Two brush arms of a sweeping robot hang on one cross shaft under its deck. This bracket holds that shaft. Datum: the shaft's axis and the machine's centreline.

1. Shaft 15.95 across. Arms begin at 82, each side, but their bushes stand 1 proud and ride on it from 81 outward.
2. Two lifting links, 24 wide, swing on it between 69 and 77 from the centreline; at their highest they reach 15.3 above the axis.
3. Mounting surface: flat, facing down, 21 above the axis; a 3 mm tray under a 3 mm aluminium deck.
4. The lifting actuator's rod, 14 across, comes down 38 behind the axis. Its stands on the deck have M5 nuts 24 and 52 behind the axis, 30 either side.
5. Chin wall 15 ahead of the axis and 21 below it.
6. A foot on one arm pulls the shaft down with 1,250 N, which puts up to 1,400 N on the nearer support, while the actuator pushes its stands up with 1,160 N.
7. Splashed with dirty water. 1,000 a year.

Links end at 77 and the arms' bushes begin at 81, so each support must fit in 4 mm. A cheek of 3 mm sheet does, from 77.5 to 80.5. Both cheeks and the 5 mm web between them are laser-cut from stainless 304. The cheeks stand against the web's ends, not in slots, whose outer rims would have only 1.5 before the arms. They are welded in a jig, from above, so that no bead stands in the links' way. Each seam, 40 long and 3 deep, carries its 1,400 N at 12 MPa. The seams are dressed flat and pickled against rust; the shaft's holes are reamed in line afterwards. Stainless needs no coating in those holes.

Round the shaft each cheek has an eye of radius 12. Its net section is 2 × 4 × 3 = 24 mm², so 1,400 N give 58 MPa.

The shaft pulls down while the actuator pushes up. A tongue behind the web reaches under the stands and shares their four screws, so the two forces meet in the bracket as well as in the deck. It is forked, with a slot of 20, round the rod. It is as thick as the web, so tongue, tray, deck, stand and nut add up to 5 + 3 + 3 + 3 + 2 = 16. Screws of 16 would only end flush with the nuts, so the stands' designer is asked for M5 × 20.

Two tapped M5 holes sit beside each cheek, 15 from its middle, to keep the web's lever short. 1,400 N on a lever of 15 put 21 N m into the web. In the cheeks' 3 mm sheet, a section of 40 × 3, that would be 350 MPa, and 304 yields at about 210. In 5 mm plate it is 126 MPa, or 168 across the tapped holes, and the web's underside, 16 above the axis, clears the links by 0.7. These sums spread the load evenly over the 40, while the screw over the shaft takes more than its half. That strip of web is still the most stressed place, and should be load-tested.

The model, in CadQuery:

```python
"""Lift bracket. Its cheeks carry the shaft; its tongue, forked round the actuator's rod, is screwed to the stands.

Drawn in the machine's own frame: x runs to the rear, z up from the ground, and y = 0 is the centreline.
The shaft's axis lies at x = -274, z = 167.
"""

import cadquery as cq

SHEET = 3  # thickness of the cheeks
WEB_T = 5  # thickness of the web and its tongue, which are one plate
CLEAR = {3: 3.4, 4: 4.5, 5: 5.5, 6: 6.6, 8: 9}  # clearance holes by screw size
FOOT_Z = 188
LIFT_X = -274
LIFT_Z = 167
LIFT_ARM = 38
PIN_X = LIFT_X + LIFT_ARM  # where the actuator's rod comes down
LIFT_D = 16
CHEEK_Y = 77.5
LINK_W = 24
ROD_FORK = 20
BRACKET_X, BRACKET_TONGUE = (LIFT_X - LINK_W / 2, PIN_X - 10), (PIN_X + 24, 42)
STAND_SCREWS = [(PIN_X + a * 14, b * 30) for a in (-1, 1) for b in (-1, 1)]
CHEEK_SCREWS = [(LIFT_X + x, s * 64) for x in (-2, 19) for s in (-1, 1)]  # close beside each cheek, the first over the shaft


def plate(x0, x1, width, r):
    """A piece as thick as the web and level with it, centred on y = 0, with its upright edges rounded."""
    return (
        cq.Workplane("XY")
        .box(x1 - x0, width, WEB_T, centered=(False, True, False))
        .edges("|Z")
        .fillet(r)
        .translate((x0, 0, FOOT_Z - WEB_T))
    )


out, eye, (front, back), (end, half) = CHEEK_Y + SHEET, LINK_W / 2, BRACKET_X, BRACKET_TONGUE

# the cheeks' outline, with the shaft's bore, over the full width
bracket = (
    cq.Workplane("XZ")
    .moveTo(front, FOOT_Z)
    .lineTo(front, LIFT_Z)
    .threePointArc((LIFT_X, LIFT_Z - eye), (LIFT_X + eye, LIFT_Z))
    .lineTo(back, LIFT_Z + 6)
    .lineTo(back, FOOT_Z)
    .close()
    .moveTo(LIFT_X, LIFT_Z)
    .circle(LIFT_D / 2)
    .extrude(out, both=True)
)

# the space between the cheeks, under the web
space = cq.Workplane("XY", origin=((front + back) / 2, 0, FOOT_Z - WEB_T)).rect(back - front + 2, 2 * CHEEK_Y).extrude(-40)

bracket = (
    bracket.cut(space)
    .union(plate(back - 10, end, 2 * half, 4))
    .cut(plate(PIN_X - ROD_FORK / 2, end + ROD_FORK, ROD_FORK, 6))
    .copyWorkplane(cq.Workplane("XY", origin=(0, 0, FOOT_Z)))
    .pushPoints(STAND_SCREWS)
    .hole(CLEAR[5], WEB_T)
    .pushPoints(CHEEK_SCREWS)
    .hole(5, WEB_T)  # tapped M5
)

result = bracket
```
